- Keeps water out where a rocking lever passes through a toy's hull, and brings the lever back to its middle.
- Datum: the pivot, with "out" along the lever, mm.
- Lever: smooth 1.5 wire, ±12° about the pivot, up to 6 times a second.
- Hull: reamed bore of 6, unbroken from 1.5 to 2.7 out, then a lead-in to the mouth at 3. The seal enters from outside.
- A hard ring, 5 outside, is pressed into the seal first, enters with it and fills 1.9 to 3 out.
- Inboard, a flat nose of 2.4 ends 0.7 inside the pivot. Fork arms pass 2.7 above and below the axis.
- 10 kPa of fresh water from outside.
- The drive has 0.2 mN·m; the seal may take 0.1 at full swing.
- 2,000,000 a year.

With so little torque to spare, nothing may rub. The seal grips the wire and the hull, and only a web between them bends. That web is 0.35 mm thick and lies across the pivot itself, so it tilts and isn't dragged sideways. In 30 Shore A silicone I expect 0.3 mN·m/rad, or 0.06 mN·m at 12°, which also centres the lever.

The hub's bore is 1.25 mm on the 1.5 mm wire, and its end rests against the nose, which backs it against the water.

The outer band is 0.7 mm thick. Between the 6 mm bore and the 5 mm ring it has 0.5 mm, a squeeze of just over 28%. From the band the cup narrows to 4.5 mm, which passes between the fork's arms.

It is compression moulded and parted at the open end, where flash can't lie on the sealing band.

The part in build123d (millimetres):

```python
"""Pivot seal. A cup whose band is squeezed in the hull's bore and whose hub grips the shaft; its web bends as the shaft swings, and centres it."""

from build123d import *

SOCKET_NOSE = -0.7
SEAT_IN = 1.5
SEAT_OUT = 3
SEAL_D, SEAL_BAND_BORE, SEAL_BAND_AT, SEAL_MOUTH, SEAL_CUP = 6.3, 4.9, 1.9, 4.3, 3.8  # the band is squeezed by 28 % and can bulge inwards
SEAL_WALL, SEAL_WEB_AT, SEAL_HUB_D, SEAL_HUB_END, SEAL_BORE = 0.35, -0.2, 2.2, 0.6, 1.25  # the web lies on the hinge's axis, so it only tilts

bore, hub, cup, mouth = SEAL_BORE / 2, SEAL_HUB_D / 2, SEAL_CUP / 2, SEAL_MOUTH / 2
outside = [(bore, SOCKET_NOSE), (hub, SOCKET_NOSE), (hub, SEAL_WEB_AT), (cup + SEAL_WALL, SEAL_WEB_AT), (mouth + SEAL_WALL, SEAT_IN), (SEAL_D / 2, SEAL_BAND_AT), (SEAL_D / 2, SEAT_OUT)]
inside = [(SEAL_BAND_BORE / 2, SEAT_OUT), (SEAL_BAND_BORE / 2, SEAL_BAND_AT), (mouth, SEAT_IN), (cup, SEAL_WEB_AT + SEAL_WALL), (hub, SEAL_WEB_AT + SEAL_WALL), (hub, SEAL_HUB_END), (bore + 0.15, SEAL_HUB_END), (bore, SEAL_HUB_END - 0.25)]
with BuildPart() as seal:
    with BuildSketch(Plane.XZ):
        Polygon(*outside, *inside, align=None)
    revolve(axis=Axis.Z)

result = seal.part
```
